The upper half of a 3.5 kW double-ring gas burner. It spreads the gas-air mixture to an outer and an inner ring of flames.

- Datum: burner axis; z = 0 is the plane on which the part lies.
- Below lies a casting with four open channels at 90°, 16 wide and 6 deep, from a hub of radius 24.7 to radius 56. The channel arms are 20.4 wide outside. A central pipe, 23 mm outside and 19 inside, ends at z = 7.
- Above lie two loose steel caps, 1.5 thick. The ring cap has radii 43.8 and 63.5, the centre cap 29.5; their rims hang 2.5 below their seats.
- An electrode tip, 2 mm thick, stands on radius 67, at 142° from the x axis, which lies along a channel, from z = 3 to 6.5; spark gap 3 to 4 mm.
- Pans at z = 29.
- Air must rise between the rings. One spark must light both.
- Washed by hand; 30,000 a year.

Both rings and their link are one aluminium A380 die casting, so the ring cap's inner and outer seats always line up. All slots open upward, toward the pull of the die.

Four arms, 2 mm thick, roof the channels and leave the space between them open for air. Openings in the outer ring's floor let the mixture in. Over the central pipe a dome at z = 10.5 leaves 3.5 mm for the mixture to turn. Notches in the ring's inner rim nest over the channel arms and stop the crown from turning.

The outer ring, 125 mm across, puts its edge about 3.7 mm from the electrode. Its outer edge has 39 flame slots 5.5 mm deep, with shallow notches between them for a holding flame; eight more slots face inward. In the place of a fortieth slot, a 4.4 mm trough carries the flame inward. The inner ring burns at sixteen 2 mm holes, drilled to rise at 30°. Four lugs guide the centre cap onto its seat.

The model, in FreeCAD:

```python
"""Wok crown. Here z = 0 is the burner seat on the hob's top, 13.5 below the plane on which the crown lies."""

import math
import FreeCAD as App
import Part
from FreeCAD import Vector

CROWN_R, PORTS = 62.5, 40
WALL = 2.5
RING_H, INNER_H = 25, 29  # cap seats above the burner seat: wok ring, wok centre
PORT_W, PORT_H = 1.5, 5.5
PILOT_H = 0.6  # notches between the ports feed a ring of holding flame under the cap's rim
GATE_H = 2  # pad on the crowns' rims
RING_R, INNER_R, WOK_SKIRT = 46, 28.5, 10.5
LID_Z, LID_T, CHANNEL_W, CHANNEL_END, HUB_R, NEST = 13.5, 2, 16, 56, 24.7, 4.5  # the wok crown lies on its venturi at LID_Z
DOME_R = 16.5
DOME_Z = 24
INNER_PORT_D, INNER_PORT_Z, INNER_PORT_STEP, INNER_PORT_RISE = 2, 21.5, 18, 30
CARRY_AT, CARRY_W, CARRY_H = 139.5, 4.4, 7  # carries the flame inward across the wok's ring, in the place of one port

ORIGIN, Z_AXIS = Vector(0, 0, 0), Vector(0, 0, 1)


def outline(points, z=0):
    """Closed wire through (x, y) points at height z; a third value rounds the corner by that radius."""
    places = [Vector(p[0], p[1], z) for p in points]
    corners = []
    for i, point in enumerate(points):
        corner = places[i]
        if len(point) == 2:
            corners.append((corner,))
            continue
        radius = point[2]
        back = (places[i - 1] - corner).normalize()
        ahead = (places[(i + 1) % len(places)] - corner).normalize()
        half = back.getAngle(ahead) / 2
        reach = radius / math.tan(half)
        middle = corner + (back + ahead).normalize() * (radius / math.sin(half) - radius)
        corners.append((corner + back * reach, middle, corner + ahead * reach))
    edges = []
    for i, corner in enumerate(corners):
        edges.append(Part.LineSegment(corners[i - 1][-1], corner[0]).toShape())
        if len(corner) == 3:
            edges.append(Part.Arc(*corner).toShape())
    return Part.Wire(edges)


def slot(length, width, z):
    """Wire of a round-ended slot along X."""
    x, r = (length - width) / 2, width / 2
    return Part.Wire([
        Part.LineSegment(Vector(-x, -r, z), Vector(x, -r, z)).toShape(),
        Part.Arc(Vector(x, -r, z), Vector(x + r, 0, z), Vector(x, r, z)).toShape(),
        Part.LineSegment(Vector(x, r, z), Vector(-x, r, z)).toShape(),
        Part.Arc(Vector(-x, r, z), Vector(-x - r, 0, z), Vector(-x, -r, z)).toShape(),
    ])


def drafted(length, width, z, height, taper, radius=0):
    """Block centred on Z that narrows from z on, upward or, with a negative height, downward."""
    sections = []
    for inset, at in ((0, z), (abs(height) * math.tan(math.radians(taper)), z + height)):
        x, y = length / 2 - inset, width / 2 - inset
        rounding = (radius - inset,) if radius else ()
        sections.append(outline([(-x, -y, *rounding), (x, -y, *rounding), (x, y, *rounding), (-x, y, *rounding)], at))
    return Part.makeLoft(sections, True, True)


def polar(shape, radius, start, count):
    """Copies of a shape, moved out to the radius and spread evenly about Z."""
    moved = shape.translated(Vector(radius, 0, 0))
    return [moved.rotated(ORIGIN, Z_AXIS, start + 360 / count * i) for i in range(count)]


def rim(r, top):
    """Section of a crown's rim: the ledge under the ports, the wall that centres the cap, and the cap's seat."""
    return (r - 0.25, top - PORT_H), (r - 1, top - PORT_H), (r - 1.15, top - 1.3), (r - 2.5, top), (r - 4, top)


def turned(points):
    """Section turned about Z."""
    section = Part.Face(outline(points))
    section.rotate(ORIGIN, Vector(1, 0, 0), 90)
    return section.revolve(ORIGIN, Z_AXIS, 360)


def flame_ports(radius, count, top, pilots=True):
    """Slots, open at the top, through a wall at that radius; shallow notches lie between them."""
    ports = polar(drafted(8, PORT_W + 0.5, top, -PORT_H, 2.5), radius, 180 / count, count)
    if pilots:
        ports += polar(drafted(8, PORT_W, top, -PILOT_H, 2.5), radius, 0, count)
    return ports


def gate_pad(radius, z):
    # a small flat on the rim, where the gate is trimmed
    return Part.makeBox(1, radius / 5, GATE_H, Vector(radius - 0.9, -radius / 10, z))


def wok_casting():
    """Outer ring and inner burner in one, so that both seats of the ring cap are whole. Four arms roof the channels; air rises between them."""
    r, inner, floor, arm = CROWN_R, INNER_R, LID_Z + LID_T, CHANNEL_W + 2 * WALL
    crown = turned(
        [(RING_R - 0.4, LID_Z), (RING_R - 0.1, LID_Z - NEST), (RING_R + 2.2, LID_Z - NEST), (RING_R + 2.5, LID_Z, 0.8),
         (r - 2.7, LID_Z, 0.8), (r - 2.3, WOK_SKIRT), (r - 0.15, WOK_SKIRT), (r, LID_Z), *rim(r, RING_H), (r - 4.5, floor, 0.8),
         (RING_R + 3.1, floor, 0.8), (RING_R + 2.6, RING_H), (RING_R + 1.3, RING_H), (RING_R, RING_H - 1.3)])

    # the inner rim is notched to nest over the channels
    crown = crown.cut(polar(drafted(12, arm, LID_Z, -NEST, -5), RING_R, 0, 4))

    # four arms, from the hub to the ring
    start, end = HUB_R + 1, RING_R + 1
    crown = crown.fuse(polar(drafted(end - start, arm, LID_Z, LID_T, 3), (start + end) / 2, 0, 4))

    crown = crown.fuse(turned(
        [(HUB_R, LID_Z), (inner + 1.3, LID_Z), (inner + 1.1, floor + 3), *rim(inner, INNER_H), (inner - 4.6, floor + 2, 0.6), (DOME_R + LID_T, floor + 2, 0.6),
         (DOME_R + LID_T - 0.4, DOME_Z + LID_T, 0.6), (0, DOME_Z + LID_T), (0, DOME_Z), (DOME_R - 0.5, DOME_Z, 0.6), (DOME_R, floor, 0.6), (HUB_R - 0.2, floor, 0.6)]))

    # feed the inner flames
    feed = Part.makeCone(1.9 - LID_T * math.tan(math.radians(4)), 1.9, LID_T, Vector(0, 0, floor + 2 - LID_T))
    crown = crown.cut(polar(feed, (DOME_R + LID_T + inner - 4.6) / 2, 22.5, 8))

    # the channels open into the ring through its floor
    top, near, far = floor + 1, RING_R + 4, CHANNEL_END
    draft = (top - LID_Z) * math.tan(math.radians(4))
    opening = turned([(near, top), (far, top), (far - draft, LID_Z), (near + draft, LID_Z)])
    channels = polar(drafted(far - near + 6, CHANNEL_W, top, LID_Z - top, 4), (near + far) / 2, 0, 4)
    crown = crown.cut([opening.common(channel) for channel in channels])

    for inside, length, width, top, taper in ((inner - 3, 12, 7, INNER_H - 4, 4), (inner + 0.7, 7, 6, INNER_H + 2.5, 5)):  # lugs that guide the cap onto its seat
        lug = drafted(length, width, floor, top - floor, taper, 2)
        if top > INNER_H:
            lug = lug.makeFillet(0.5, [e for e in lug.Edges if e.CenterOfMass.z > top - 0.01])
        crown = crown.fuse(polar(lug, inside + length / 2, 0, 4))

    # cores the lugs out
    inset = 9 * math.tan(math.radians(4))
    core = Part.makeLoft([slot(7.5, 3, LID_Z), slot(7.5 - 2 * inset, 3 - 2 * inset, LID_Z + 9)], True, True)
    crown = crown.cut(polar(core, inner + 2.5, 0, 4))

    crown = crown.cut(flame_ports(r - 2, PORTS, RING_H))

    # bridge across the gutter
    middle = (RING_R + r) / 2 - 0.7
    crown = crown.fuse(polar(drafted(12.4, CARRY_W + 4.4, floor, RING_H - floor, 2), middle, CARRY_AT, 1))
    # the flame's trough in it, an air way from below, and a gas bleed
    for size, top, bottom in (((24, CARRY_W), RING_H, RING_H - CARRY_H), ((6, CARRY_W - 0.8), RING_H - CARRY_H, LID_Z), ((1.8, 12), RING_H, RING_H - 2)):
        crown = crown.cut(polar(drafted(*size, top, bottom - top, 2.5), middle, CARRY_AT, 1))

    crown = crown.cut(flame_ports(RING_R + 1.5, 8, RING_H, pilots=False))
    return crown.fuse(gate_pad(r, LID_Z))


rise = math.radians(INNER_PORT_RISE)
direction = Vector(math.cos(rise), 0, math.sin(rise))
inner_port = Part.makeCylinder(INNER_PORT_D / 2, 12, Vector(INNER_R + 0.4, 0, INNER_PORT_Z) - direction * 6, direction)
inner_ports = [
    inner_port.rotated(ORIGIN, Z_AXIS, 45 + 90 * q + INNER_PORT_STEP * (k - 1.5))
    for q in range(4) for k in range(4)
]

result = wok_casting().cut(inner_ports).removeSplitter()
Part.show(result)
```
